- Closes the output end of a small motor, holds its front bearing and bolts to the customer's bracket.
- Datum: the stator's end face, on the motor axis; distances run forward.
- Bracket: face at 8 mm, 22 mm pilot 2 mm high, four M3 screws on a 31 mm square entering up to 4 mm.
- Stator: 42.3 mm square, 25 mm bore, which must centre the cap.
- Rotor: 24.87 mm across, turns in that bore; its front end is 2.25 mm behind the datum and must stay clear.
- Four M3 tie screws arrive from behind on the same 31 mm square. Their tips stop at 3 mm, and each pulls 750 N.
- Bearing: 16 mm outside, 5 mm wide, front face at 6.25 mm; its 8.5 mm inner ring turns with a 5 mm shaft. Loads: 42 N radial, up to 35 N forward.
- Winding end plate: octagon 38.4 mm across flats, 4.6 mm high, 26.9 mm bore; eight 1.3 mm posts on a 39 mm circle reach 5.7 mm.
- Indoors, up to about 90 °C.
- Yearly need: 100,000.

The bearing must run true to the stator bore, so the 25.01 mm spigot and the 16 mm pocket are turned in one chucking. The 22 mm pilot is turned from the other side. The outer sides and the winding's room stay as cast, which suits die-cast A380 at this volume. Draft is 1.5° outside and 3° in the ring-shaped room for the winding.

That room is 6.2 mm deep, 0.5 mm beyond the posts. The hub stands 0.3 mm back from the rim, so only the rim clamps the stator.

One M3 thread runs through each corner. The tie screw takes 3 mm from behind and leaves 5 mm for the bracket's screw, so no second set of holes is needed.

The pocket's floor has an 11.5 mm relief, 0.4 mm deep. Thrust therefore enters through the outer ring only, and the 8.5 mm inner ring turns free. The shaft passes through a 9 mm hole.

The model, in build123d:

```python
"""Front cap."""

from build123d import *

FRAME = 42.3
FRONT_LENGTH = 8
STACK_LENGTH = 42.5
HOLE_SQUARE = 31
MOUNT_THREAD = 3
CORNERS = [(x * HOLE_SQUARE / 2, y * HOLE_SQUARE / 2) for x, y in ((1, 1), (-1, 1), (-1, -1), (1, -1))]
PILOT_D, PILOT_HEIGHT = 22, 2
CAP_CORNER_D, CAP_EDGE_R, CAP_DRAFT = 54, 0.8, 1.5
ROOM_FLATS, ROOM_R, ROOM_DRAFT = 39.1, 1, 3  # room for the coils' ends
FRONT_ROOM = 6.2
HUB_D, HUB_STEP = 25.8, 0.3
SPIGOT_LENGTH, SPIGOT_TIGHT, LEAD_IN = 1.5, 0.01, 0.3  # a transition fit in the bore
BEARING_D = 16
BEARING_WIDTH = 5
RELIEF_D, RELIEF_DEPTH, SHAFT_HOLE = 11.5, 0.4, 9  # the floor clears the inner ring
TIE_HOLE = 3.4
BORE_D = 25
POLES = 8
POLE_ANGLE = 360 / POLES
YOKE_FLATS = 37.4
SHOE_FLATS = 28
COIL_RADIUS = (YOKE_FLATS + SHOE_FLATS) / 4
CORE_LENGTH = 8.5
SEAT_OVERHANG = 3.5  # from the rotor's end to the shaft's shoulder behind the bearing
MAGNET_THICK = 2
SECTION_LENGTH = 2 * CORE_LENGTH + MAGNET_THICK
ROTOR_INSET = STACK_LENGTH / 2 - SECTION_LENGTH
FRONT_SEAT = SEAT_OVERHANG + BEARING_WIDTH - ROTOR_INSET


def frame_outline(corner_d):
    """The frame's square, its corners cut by a circle."""
    with BuildSketch() as outline:
        Rectangle(FRAME, FRAME)
        Circle(corner_d / 2, mode=Mode.INTERSECT)
    return outline.sketch


def octagon(flats, turn=0):
    with BuildSketch() as outline:
        RegularPolygon(flats / 2, POLES, major_radius=False, rotation=POLE_ANGLE / 2 + turn)
    return outline.sketch


def cap_block(length):
    """A cap's outside: its rim meets the stack at z = 0."""
    with BuildPart() as block:
        extrude(frame_outline(CAP_CORNER_D), length)
        draft(block.faces().filter_by(Axis.Z, reverse=True), Plane.XY, CAP_DRAFT)
        fillet(block.edges().group_by(Axis.Z)[-1], CAP_EDGE_R)
    return block.part


def cap_room(depth):
    """The ring-shaped room between a cap's wall and its hub."""
    with BuildPart() as room:
        with BuildSketch() as mouth:
            add(octagon(ROOM_FLATS))
            fillet(mouth.vertices(), 2 * ROOM_R)
            Circle(HUB_D / 2, mode=Mode.SUBTRACT)
        extrude(amount=depth)
        draft(room.faces().filter_by(Axis.Z, reverse=True), Plane.XY, ROOM_DRAFT)
        fillet(room.edges().group_by(Axis.Z)[-1], ROOM_R)
    return room.part


def spigot_profile():
    """Radius and z of the spigot that centres a cap in the stator's bore."""
    r = (BORE_D + SPIGOT_TIGHT) / 2
    return [(r - LEAD_IN, -SPIGOT_LENGTH), (r, LEAD_IN - SPIGOT_LENGTH), (r, HUB_STEP)]


def seat_profile(seat, end):
    """Radius and z of a cap's bearing pocket, relief and shaft hole."""
    r, floor = BEARING_D / 2, seat + RELIEF_DEPTH
    return [(r + LEAD_IN, -SPIGOT_LENGTH), (r, LEAD_IN - SPIGOT_LENGTH), (r, seat), (RELIEF_D / 2, seat),
            (RELIEF_D / 2, floor), (SHAFT_HOLE / 2, floor), (SHAFT_HOLE / 2, end)]


def cap(length, room, seat, pilot=0):
    """The cap without its screw holes: shell, pilot, hub, spigot and bearing pocket."""
    with BuildPart() as body:
        add(cap_block(length))
        if pilot:
            with BuildSketch(Plane.XY.offset(length)):
                Circle(PILOT_D / 2)
            extrude(amount=pilot)
            chamfer(body.edges().group_by(Axis.Z)[-1], LEAD_IN)
        add(cap_room(room), mode=Mode.SUBTRACT)
        Cylinder(COIL_RADIUS, 2 * HUB_STEP, mode=Mode.SUBTRACT)
        with BuildSketch(Plane.XZ):
            Polygon((0, -SPIGOT_LENGTH), *spigot_profile(), (0, HUB_STEP), align=None)
        revolve()
        with BuildSketch(Plane.XZ):
            Polygon((0, -SPIGOT_LENGTH), *seat_profile(seat, length + pilot), (0, length + pilot), align=None)
        revolve(mode=Mode.SUBTRACT)
    return body.part


with BuildPart() as front:
    add(cap(FRONT_LENGTH, FRONT_ROOM, FRONT_SEAT, PILOT_HEIGHT))
    # M3 right through: mounting screws from the front, tie screws from behind
    with Locations((0, 0, FRONT_LENGTH)), Locations(CORNERS):
        CounterSinkHole(MOUNT_THREAD / 2, TIE_HOLE / 2, counter_sink_angle=90)

result = front.part
```
